An electron beam is bent between two upright magnetic poles. Below a cover their front is open, and metal vapour and stray electrons would leave there into the vacuum chamber. Close it. Sizes are from the middle between the poles and from a level 23 mm below their tops.

- Poles: 6.5 mm thick, 70 mm apart. Their front edges, flush with the cover's, run from 7 mm below the level to 23 above.
- Each edge has an M3 thread 38.25 mm from the middle, 10 above the level.
- Two lugs at −5 kV pass underneath, their tops 18.2 mm below the level. Keep at least 6.35 mm from them.
- The poles must not be bridged magnetically.
- The part is taken off and bead-blasted when coated.
- Pressure down to 3e-11 mbar, bake at 230 °C.
- No load but its own weight. 40 are needed a year.

A flat sheet across both poles does the job: 83 mm wide, to their outer faces, and 30 mm high, the full length of their front edges. Going lower would gain little and bring earthed metal nearer to the lugs. As it is, the lower edge stays 18.2 − 7 = 11.2 mm above them, against the 6.35 mm required.

304L stainless steel is practically non-magnetic, so the field still crosses the gap between the poles and does not take a short cut through the plate. It also bears bake and blasting without a coating.

Two 3.4 mm holes match the M3 threads. Their centres lie 3.25 mm from the ends, just enough for a 5.7 mm button head to sit wholly on the sheet. Two screws are all that must come out for cleaning.

The plate is laser-cut from 1.5 mm sheet, and tumbling takes off the burrs.

CAD program (CadQuery, mm):

```python
"""Front plate."""

import cadquery as cq

CLEAR = {3: 3.4, 4: 4.5, 5: 5.5, 6: 6.6}
SIDES = (-1, 1)
SHEET = 1.5
COVER_L = 70
HEAD_TOP = 23
POLE_T = 6.5
POLE_KNEE = -7
HEAD_L = COVER_L + 2 * POLE_T
POLE_X = (COVER_L + POLE_T) / 2
PANEL_SCREW_Z = 10

screws = [(s * POLE_X, PANEL_SCREW_Z) for s in SIDES]

result = (
    cq.Workplane("XY")
    .moveTo(0, (POLE_KNEE + HEAD_TOP) / 2)
    .rect(HEAD_L, HEAD_TOP - POLE_KNEE)
    .pushPoints(screws)
    .circle(CLEAR[3] / 2)
    .extrude(SHEET)
)
```
